Please design the terminal where a substation's earth cable joins the tank of an outdoor transformer. It is welded to the flat steel side of the tank, which is painted.

The cable ends in a lug for an M12 stud, with a 13 mm hole. A washer 24 mm across and 2.5 mm thick, a lock washer of 2.5 mm and a nut of 10.8 mm hold it. In a fault up to 9 kA may pass for 2 s, so the lug needs a bare metal seat that stays sound in rain for the transformer's life.

The fin wall begins 75 mm above the stud's axis, and its fins reach 186 mm out from the tank's side, over the terminal. A spanner has to get in below them. One per transformer, 600 a year.

The fault current decides the shape. Through the thread of an M12 stud, with 84 mm² of section, 9 kA would be 107 A/mm², far too much for stainless steel. So the stud only clamps, and the current enters through a broad boss behind it. Under the washer the lug bears on π/4 x (24² - 13²) = 320 mm², or 28 A/mm².

The boss is 30 mm across, wider than the washer. It is 10 mm high, which holds the lug clear of the weld at its foot and of the tank's paint.

The M12 stud stands 30 mm beyond the boss. Washers and nut take 15.8 mm, and 14.2 mm remain for the lug and the end of the thread. A 1.3 mm chamfer starts the nut.

Boss and stud are turned in one piece from 304, so there is no joint between them. The steel stays bare, because paint would insulate the seat, and it does not rust in rain.

CAD program (build123d, mm):

```python
"""Earth stud."""

from build123d import *

EARTH_BOSS_D = 30
EARTH_BOSS_H = 10
EARTH_L = 30
LEAD_IN = 1.3


def outline(*corners):
    """A closed outline; a third number rounds that corner."""
    with BuildSketch() as sketch:
        with BuildLine():
            Polyline(*[c[:2] for c in corners], close=True)
        make_face()
        for u, v, radius in [c for c in corners if len(c) == 3]:
            fillet(sketch.vertices().sort_by_distance((u, v, 0))[0], radius)
    return sketch.sketch


def turned(*profile):
    with BuildPart() as part:
        revolve(Plane.XZ * outline(*profile), Axis.Z)
    return part.part


top = EARTH_BOSS_H + EARTH_L

result = turned((0, 0), (EARTH_BOSS_D / 2, 0), (EARTH_BOSS_D / 2, EARTH_BOSS_H), (6, EARTH_BOSS_H), (6, top - LEAD_IN), (6 - LEAD_IN, top), (0, top))
```
